Plug-in air valves stand side by side at 25 mm pitch; this is the body of one, for 5-50 °C, 70,000 a year. In mm from the middle of its spool bore: x across, y rearward, z up.

- Base at z -15, under a 1 mm gasket that must close to 0.8: 13x6.5 ports at y -20, -11, 0, 11, 20 (exhaust, A, supply, B, exhaust); M3 screws at x/y -9.5/-24, 9.5/0, -9.5/24; 3 mm dowels, 7 high, at 9/-31, 9/31.
- The spool travels 2.5 each way. Its rubber lips, 11.3 across for an 11 bore, sit 9.25, 12.75 and 25.3 from its middle; the first two cross port edges.
- Pistons 17.75 across, with inner faces 31.3 from the spool's middle, stop on the body.
- End casings at y ±37.5: M2.5 screws at x/z 8.75/18.25, -8.75/-10.5; supply air at 2.5/13; pilot air crosses at -4/13.
- 7 bar, 9 at proof.

The lips decide how this bore is made. They are squeezed by only 0.15 mm a side, so the bore is reamed through in one pass. Each port edge gets a 30 degree lead-in, as a sharp one would shave the rubber. That leaves 1.6 mm of full bore between an outlet and its exhaust. The lip that rests there, 12.75 + 2.5 = 15.25 mm from the middle, has its centre 0.55 mm from the outlet's edge.

The body is die-cast in A380, with the ports cored from below.

An 18 mm chamber at each end has its floor at 31.3 - 2.5 = 28.8 mm, which stops the piston. A side opening lets the room behind the piston breathe. At 24.5 mm wide, the body leaves 0.5 mm between valves and 3.25 mm of wall beside the chamber.

A 3 mm hole lifts supply air from the middle port to a 4 mm passage that serves both casings. The sole is cut back 0.8 mm between two end strips, which set the gasket's squeeze.

The model, in build123d:

```python
"""Valve body."""

from math import copysign, radians, tan
from build123d import *

STOCK = 0.5
SQUEEZED = 0.8
THREAD_PITCH = {2.5: 0.45, 3: 0.5, 4: 0.7, 5: 0.8, 6: 1, 12: 1}
PITCH = 25
DECK = 57
VALVE_Z = 72
VALVE_W = 24.5
VALVE_TOP = 22
BODY_L = 75
BODY_SOLE, CASING_SOLE, SOLE_STOP = DECK - VALVE_Z, DECK + SQUEEZED - VALVE_Z, 2.5
MOUNT_SCREWS = [(-9.5, -24), (9.5, 0), (-9.5, 24)]
MOUNT_SEAT = 18.7
DOWELS = [(9, -31), (9, 31)]
DOWEL_D = 3
DOWEL_OUT = 7
PORT_PITCH, EXHAUST_Y, PORT_W, PORT_L, EXHAUST_L = 11, 20, 13, 6.5, 5
PORT_Y = [-EXHAUST_Y, -PORT_PITCH, 0, PORT_PITCH, EXHAUST_Y]    # EA, A, P, B, EB from the front
RAMP_L, RAMP_ANGLE, MOUTH_L = 1.1, 30, 0.5      # lead-ins for the seals: both edges of each port, both mouths of the bore
BORE = 11
PISTON_D = 18
CHAMBER_L = 8.7
PASSAGE_D, PASSAGE_Z, SUPPLY_X, SIGNAL_X = 4, 13, 2.5, -4       # pilot supply, and pilot B to the front
CASING_SCREWS, CASING_THREAD = [(8.75, 18.25), (-8.75, -10.5)], 7.8
Y = Vector(0, 1, 0)
Z = Vector(0, 0, 1)
ADD, CUT, KEEP = Mode.ADD, Mode.SUBTRACT, Mode.INTERSECT


def corners(points, r=0):
    """Corners (u, v, radius) of an outline."""
    if len(points) == 2:
        (a, b), (c, d) = points
        points = [(a, b), (c, b), (c, d), (a, d)]
    return [(*p, r)[:3] for p in points]


def centred(u, v, w, h):
    return [(u - w / 2, v - h / 2), (u + w / 2, v + h / 2)]


def prism(plane, points, depth, angle=0, r=0, mode=CUT):
    """An outline drawn out along the plane's normal, narrowing by the draft angle."""
    points = corners(points, r)
    with BuildSketch() as outline:
        Polygon(*[p[:2] for p in points], align=None)
        for u, v, radius in points:
            if radius:
                fillet(outline.vertices().sort_by_distance((u, v, 0))[0], radius)
    way = plane.z_dir * (1 if depth > 0 else -1)
    solid = Solid.extrude((plane * outline.sketch).face(), way * abs(depth))
    if angle:
        solid = solid.draft([f for f in solid.faces() if abs(f.normal_at().dot(way)) < 0.5], Plane(plane.origin, z_dir=way), angle)
    add(solid, mode=mode)


def block(x, y, z, mode=CUT):
    with Locations((min(x), min(y), min(z))):
        Box(abs(x[1] - x[0]), abs(y[1] - y[0]), abs(z[1] - z[0]), align=Align.MIN, mode=mode)


def turned(profile, at=(0, 0, 0), way=Z, mode=ADD):
    """A profile of (diameter, height) revolved about an axis."""
    face = Face(Wire.make_polygon([(d / 2, 0, h) for d, h in profile]))
    add(Plane(at, z_dir=way) * Solid.revolve(face, 360, Axis.Z), mode=mode)


def pin(at, way, d, length, angle=0, mode=CUT):
    """A round hole or boss, narrowing by the draft angle."""
    turned([(0, 0), (d, 0), (d - 2 * length * tan(radians(angle)), length), (0, length)], at, way, mode)


def tapped(at, way, d, depth):
    """A blind thread, and its core hole two pitches deeper."""
    core, end = d - THREAD_PITCH[d], depth + 2 * THREAD_PITCH[d]
    turned([(0, 0), (d, 0), (d, depth), (core, depth), (core, end), (0, end + 0.3 * core)], at, way, CUT)


def spool_core(s):
    end = BODY_L / 2 + STOCK
    pin((0, s * end, 0), -s * Y, PISTON_D - 0.7, CHAMBER_L, 1.5)
    pin((0, s * (end - CHAMBER_L), 0), -s * Y, BORE - 0.6, end - CHAMBER_L, 1)
    for x in (SUPPLY_X, SIGNAL_X):
        pin((x, s * end, PASSAGE_Z), -s * Y, PASSAGE_D - 0.3, 10, 3)


def pockets(listed, side, angle):
    """Cores from one side of the valve; each is listed as side, x of the floor, outline."""
    for s, floor, outline in listed:
        if s == side:
            prism(Plane.YZ.offset(s * VALVE_W / 2), outline, floor - s * VALVE_W / 2, angle, 0.8)


BODY_POCKETS = [(side, floor, [(s * a, low), (s * b, high)]) for s in (-1, 1) for side, floor, a, b, low, high in [
    (1, 8.75, 4.5, 26, -11.5, 19.9), (1, 6.3, 4.5, 26, 11, 19.9), (1, -4.5, 21, 26, 16.4, 19.9), (1, 6.3, 28, 35, 9, 14.5),
    (-1, -7.8, 28.5, 35, 7.5, 19.9), (-1, 4.5, 28.5, 35, 16.4, 19.9), (-1, -7.6, 16, 20.6, 11, 16.4),
    (1, 7.3, 23.5, 29.7, -2, 2)]]               # the last lets the room behind a piston breathe
BODY_POCKETS += [(-1, -8.75, [(-19, -11.5), (19, 19.9)]), (-1, -7.6, [(-19, 11), (19, 19.9)]), (-1, 4, [(-19, 16.4), (19, 19.9)])]


def sole_port(y):
    """The middle and the half length of a port, in the casting's sole."""
    less = (PORT_L - EXHAUST_L) * (abs(y) == EXHAUST_Y)
    return y - copysign(less / 2, y), (PORT_L + 0.4 - less) / 2


def body_casting():
    half, end, sole = VALVE_W / 2, BODY_L / 2 + STOCK, BODY_SOLE - STOCK
    with BuildPart() as p:
        block((-half, half), (-end, end), (sole, VALVE_TOP + STOCK), ADD)
        for y, half_l in map(sole_port, PORT_Y):
            prism(Plane.XY.offset(sole), centred(0, y, PORT_W + 0.4, 2 * half_l), 9.4 - sole, 2, 1.5)
        for s in (-1, 1):
            pockets(BODY_POCKETS, s, 2)
            spool_core(s)
            prism(Plane.XY.offset(sole), [(-5.5, s * 26), (5, s * 34)], 4.5, 4, 1.5)
    return p.part


RAMP_D, MOUTH_D = (BORE + 2 * length * tan(radians(RAMP_ANGLE)) for length in (RAMP_L, MOUTH_L))
RAMPS = [y + half_l + 0.25 - RAMP_L for y, half_l in map(sole_port, PORT_Y)]    # the wide end of each port's rear lead-in; the front ones mirror them

end = BODY_L / 2
with BuildPart() as p:
    add(body_casting())
    block((-PITCH, PITCH), (-end, end), (BODY_SOLE, VALVE_TOP), KEEP)
    block((-PITCH, PITCH), (SOLE_STOP - end, end - SOLE_STOP), (BODY_SOLE, CASING_SOLE))
    pin((0, -end, 0), Y, BORE, BODY_L)
    for x in (SUPPLY_X, SIGNAL_X):
        pin((x, -end, PASSAGE_Z), Y, PASSAGE_D, BODY_L)
    pin((SUPPLY_X, 0, 0), Z, 3, PASSAGE_Z)
    for s in (-1, 1):
        turned([(0, 0), (PISTON_D + 0.8, 0), (PISTON_D, 0.7), (PISTON_D, CHAMBER_L), (MOUTH_D, CHAMBER_L), (BORE, CHAMBER_L + MOUTH_L), (0, CHAMBER_L + MOUTH_L)],
               (0, s * end, 0), -s * Y, CUT)
        for y in RAMPS:
            turned([(0, y), (RAMP_D, y), (BORE, y + RAMP_L), (0, y + RAMP_L)], way=s * Y, mode=CUT)
        for x, z in CASING_SCREWS:
            tapped((x, s * end, z), -s * Y, 2.5, CASING_THREAD)
    for x, y in MOUNT_SCREWS:
        pin((x, y, BODY_SOLE), Z, 3.4, VALVE_TOP - BODY_SOLE)
        pin((x, y, MOUNT_SEAT), Z, 6.2, VALVE_TOP - MOUNT_SEAT)
    for x, y in DOWELS:
        turned([(0, 0), (DOWEL_D + 1.6, 0), (DOWEL_D + 0.2, 0.7), (DOWEL_D + 0.2, DOWEL_OUT - 0.3), (0, DOWEL_OUT - 0.3)], (x, y, CASING_SOLE), Z, CUT)

result = p.part
```
